An optical stage needs a home signal in the middle of its ±1 mm travel. An inductive sensor looks at a steel disc on the stage, head-on; this part holds the sensor on a fixed upright plate.

- Origin: on the plate's face, below the sensor's axis, level with the disc's face in mid-travel. x points away from the disc.
- Sensor axis: parallel to x, 16 mm above the face.
- Sensor: M5 x 0.5 thread over its whole 25 mm, with two nuts 8 mm across flats and 2.5 thick. Its tip belongs at x 1.5 and must be adjustable there.
- M3 threads in the plate at x 21 and 31, in line with the axis.
- The plate's lower edge is 7.5 mm to one side of that line.
- Load: the sensor's 4 g and its cable. Dry air.
- 1,000 a year, without press tools.

The sensor must stand square to the disc and be set to a fraction of a millimetre. Its own thread does the setting: with one nut on each side of a sheet, a full turn moves it 0.5 mm. The part can then be a plain angle, cut by laser from 1.5 mm galvanised steel and bent once.

The upright leg stands at x 12 to 13.5. The sensor's tip reaches 10.5 mm past it toward the disc, which leaves room for the front nut. The leg is 22.5 mm high, with a 5.3 mm hole at 16 mm.

The foot runs from there to x 36 and has two 3.4 mm holes. Both legs are 13 mm wide, so the foot stays 1 mm inside the plate's lower edge.

Once fitted, the sensor lies over the first foot screw. The bracket is therefore screwed down first.

The part in CadQuery (millimetres):

```python
"""Sensor bracket. It lies on the fixed plate's face, z = 0, and holds the sensor between two nuts.

The brief's origin is at x 28, y 49.5 here; x points the same way, and the plate's lower edge lies toward -y.
"""

import cadquery as cq

SHEET = 1.5
SPINE_Y = 93
SCAN_HOME_Z = 49.5
BRACKET_X, BRACKET_SCREWS = 40, [(49, SCAN_HOME_Z), (59, SCAN_HOME_Z)]
MOUNT = 32
SCAN_MOTOR = (-36, SPINE_Y - MOUNT / 2, 62)

low, high, reach = SCAN_HOME_Z - 6.5, SCAN_HOME_Z + 6.5, SPINE_Y - SCAN_MOTOR[1]
end, top = BRACKET_SCREWS[1][0] + 5, reach + 6.5

bracket = (
    cq.Workplane("XZ", origin=(0, high, 0))
    .polyline([
        (BRACKET_X, 0),
        (end, 0),
        (end, SHEET),
        (BRACKET_X + SHEET, SHEET),
        (BRACKET_X + SHEET, top),
        (BRACKET_X, top),
    ])
    .close()
    .extrude(high - low)
)

# The bend
bracket = bracket.edges("|Y and <X and <Z").fillet(2 * SHEET)
bracket = bracket.edges(
    cq.selectors.NearestToPointSelector((BRACKET_X + SHEET, SCAN_HOME_Z, SHEET))
).fillet(SHEET)

screws = cq.Workplane("XY").pushPoints(BRACKET_SCREWS).circle(3.4 / 2).extrude(SHEET)
sensor = (
    cq.Workplane("YZ", origin=(BRACKET_X, 0, 0))
    .pushPoints([(SCAN_HOME_Z, reach)])
    .circle(5.3 / 2)
    .extrude(SHEET)
)

result = bracket.cut(screws).cut(sensor)
```
